- Cushions the left upper arm of a small robot inside its thin round sleeve, and keeps the sleeve from rattling.
- Datum: the arm's long axis, z = 0 at the shoulder joint; angles count from straight outward, positive toward the back.
- Sleeve: inside radius 30.2 mm, its lower end at z = -117 apart from a short flap. From z = -52 down it has a slit, 43 to 55 degrees in front, in which the forearm swings up. It is sprung open at a seam facing the chest and taken off sideways, and this part, glued into it, comes with it.
- Arm frame: 34.9 mm square, so its corners lie 24.7 mm from the axis.
- Two posts, at z = -36 and -88, stand between frame and sleeve and reach 34 degrees to each side of the seam.
- Elbow: axis at z = -98. Its drive and the forearm's root stand out to 24.5 mm on the outward side, and the forearm swings forward and up by 140 degrees.
- Falls on the arm are routine.
- 3 a year.

The frame's corners leave only 30.2 - 24.7 = 5.5 mm to the sleeve. I use 7.5 mm foam, so the corners sink 2 mm into it. That steadies the sleeve without fixing the foam to the frame: it is glued to the sleeve alone, and the two come off together.

The foam covers 284 degrees and is open for 76 toward the chest. The posts take 68 of those, which leaves 4 degrees at each side, and the same gap lets the liner spread with the sleeve.

It runs from z = -28 to -117. Below z = -52 a bay is cut from 58 degrees in front to 50 behind, because the elbow's screws and the forearm would rub on foam that reaches in to 22.7 mm. What remains there are two strips, toward front and back.

The blank is laser-cut flat and rolled over a form.

CAD program (build123d, mm):

```python
"""Sleeve liner left."""

import functools
from build123d import *

def span(size, middle=0):
    return middle - size / 2, middle + size / 2


SLEEVE_R = 31
SLEEVE_T = 0.8
SLEEVE_SLIT_Z = -52
LINER_T, LINER_Z, LINER_BAY, LINER_GAP = 7.5, (-117, -28), (-58, 50), 76


def rect(u0, u1, v0, v1):
    return [(u0, v0), (u1, v0), (u1, v1), (u0, v1)]


def outline(points, mode=Mode.ADD):
    """A polygon whose corners may be given either way round."""
    area = sum(a[0] * b[1] - a[1] * b[0] for a, b in zip(points, points[1:] + points[:1]))
    return Polygon(*(points if area > 0 else points[::-1]), align=None, mode=mode)


def sector(radii, heights, angles, mode=Mode.ADD):
    """Part of a hollow cylinder about z."""
    with BuildSketch(Plane.XZ.rotated((0, 0, angles[0]))) as section:
        outline(rect(*radii, *heights))
    revolve(section.sketch, Axis.Z, angles[1] - angles[0], mode=mode)


@functools.cache
def make_sleeve_liner_left():
    outer = SLEEVE_R - SLEEVE_T
    with BuildPart() as part:
        sector((outer - LINER_T, outer), LINER_Z, span(360 - LINER_GAP))
        sector((outer - LINER_T - 1, outer + 1), (LINER_Z[0], SLEEVE_SLIT_Z), LINER_BAY, Mode.SUBTRACT)
    return part.part


result = make_sleeve_liner_left()
```
